Design the propeller that draws water through the pool robot's filter and throws it out upward, at least 12 m³/h. We build 30,000 a year.

Heights are above the pool floor. The upright motor shaft is 8 mm thick, with one flat that leaves 7 mm, from z 146 to its end at z 162. The end has an M3 thread. It turns anticlockwise seen from above, at 2,800 rpm with 0.22 N m, 0.24 at most. Below, a seal housing ends at z 139. Round it stands a 70 mm duct from z 150 to 176, and a grille starts at z 169.

Fine sand gets through now and then. The water is chlorinated or salty, up to 35 °C. It has to come off for a change of seal.

Start with the flow. A 68 mm propeller leaves 1 mm to the duct. With a 14 mm hub and 48 mm lead it sweeps 34.8 cm² x 4.8 cm = 167 cm³ per turn, or 28 m³/h at 2,800 rpm without slip. The 12 m³/h asked for is 43% of that, which leaves room for the filter's resistance. The real flow needs a test.

There are three blades of 96° each. They add up to 288°, so from above none covers another, and the mould opens straight along the axis without slides. The parting follows the blades' own screw surface.

The blades are 2.2 mm thick, measured along the axis, in PP with 30% glass for stiffness. Their corners are rounded so that hair slips off.

The bore has a flat to carry the torque and is 15 mm deep. Above it a 3 mm roof takes the M3 screw. The blades are left-handed, which lifts the water with this rotation, and the drag then tightens the screw.

The part in build123d (millimetres):

```python
"""Propeller. Left-handed: turning anticlockwise seen from above, it throws the water up, and the drag tightens its screw.

Drawn upright about the shaft's axis; z = 0 is the hub's underside, 147 mm above the pool floor."""

import math
from build123d import *

RIB_DRAFT = 0.6  # degrees, on ribs, bosses and bores
SHUT_OFF = 4  # degrees, where the halves of a mould slide shut on each other


def toward(a, angle, distance):
    return (a[0] + distance * math.cos(math.radians(angle)), a[1] + distance * math.sin(math.radians(angle)))


SHAFT_D = 8
SHAFT_FLAT = 7
PROP_HUB_D = 14
PROP_HUB_H = 18
PROP_SEAT = 15
PROP_R = 34
PROP_LEAD = 48
BLADES = 3
BLADE_ARC = 96
BLADE_T = 2.2
ROOT_ARC = 118
UP = (Align.CENTER, Align.CENTER, Align.MIN)
CUT = Mode.SUBTRACT


def slope(degrees):
    return math.tan(math.radians(degrees))


def level(z):
    return Plane.XY.offset(z)


def pegs(spots, root, tip, d, mode=Mode.ADD, draft=RIB_DRAFT):
    """Round bosses or cored holes along z, d across at the tip and wider toward the root."""
    height = abs(tip - root)
    with Locations(*[Location((x, y, root), (0 if tip > root else 180, 0, 0)) for x, y in spots]):
        if draft:
            Cone(d / 2 + height * slope(draft), d / 2, height, align=UP, mode=mode)
        else:
            Cylinder(d / 2, height, align=UP, mode=mode)


def outline(plane, points):
    """A closed outline; a third number rounds that corner."""
    with BuildSketch(plane) as sketch:
        with BuildLine():
            Polyline(*[point[:2] for point in points], close=True)
        make_face()
        for x, y, radius in [point for point in points if len(point) > 2]:
            fillet(sketch.vertices().sort_by_distance((x, y, 0))[0], radius)
    return sketch.sketch


def d_shape(z, play, flats):
    """The 8 mm shaft with one flat or two; the first faces +x."""
    with BuildSketch(level(z)) as sketch:
        Circle(SHAFT_D / 2 + play)
        with PolarLocations(SHAFT_FLAT + play, flats):
            Rectangle(SHAFT_D, 2 * SHAFT_D, mode=CUT)
    return sketch.sketch


def screw_surface(r0, r1, arc, below, above):
    """A solid between two copies of the propeller's screw surface, so far below and above it."""
    sections = []
    for k in range(9):
        angle = arc * (k / 8 - 0.5)
        z = PROP_HUB_H / 2 - PROP_LEAD * angle / 360
        sections.append(outline(Plane.XZ.rotated((0, 0, angle)), [(r0, z - below), (r1, z - below), (r1, z + above), (r0, z + above)]).faces()[0])
    with BuildPart() as solid:
        loft(sections)
    return solid.part


def blade_step():
    """The leaning plane in which the screw surface steps down again, behind a blade's upper edge."""
    angle = -BLADE_ARC / 2 - 1
    return Plane((0, 0, PROP_HUB_H / 2 - PROP_LEAD * angle / 360), z_dir=(*toward((0, 0), angle - 90, 1), slope(SHUT_OFF)))


with BuildPart() as blade:
    add(screw_surface(PROP_HUB_D / 2 - 1, PROP_R + 1, BLADE_ARC + 6, BLADE_T / 2, BLADE_T / 2))
    with BuildSketch() as plan:
        with BuildLine():
            tips = [toward((0, 0), a, PROP_R) for a in (-BLADE_ARC / 2, 0, BLADE_ARC / 2)]
            ThreePointArc(*tips)
            Polyline(tips[0], (0, 0), tips[2])
        make_face()
        fillet([v for v in plan.vertices() if abs(v.Y) > 5], 7)
    extrude(amount=PROP_HUB_H, mode=Mode.INTERSECT)
with BuildPart() as root:  # under each blade the hub's draft runs the other way
    pegs([(0, 0)], PROP_HUB_H, 0, PROP_HUB_D + 0.2)
    add(screw_surface(PROP_HUB_D / 2 - 1, PROP_HUB_D, ROOT_ARC, PROP_HUB_H, 0), mode=Mode.INTERSECT)
    split(bisect_by=blade_step(), keep=Keep.BOTTOM)
with BuildPart() as propeller:
    pegs([(0, 0)], 0, PROP_HUB_H, PROP_HUB_D - 0.5)
    chamfer(propeller.edges().group_by(Axis.Z)[-1], 0.8)
    with PolarLocations(0, BLADES):
        add(blade.part)
        add(root.part)
    extrude(d_shape(0, 0.21, 1), PROP_SEAT, dir=(0, 0, 1), taper=RIB_DRAFT, mode=CUT)
    pegs([(0, 0)], 0, 0.5, SHAFT_D + 0.3, CUT, 45)
    pegs([(0, 0)], 0, PROP_HUB_H, 3.3, CUT, 0)

result = propeller.part
```
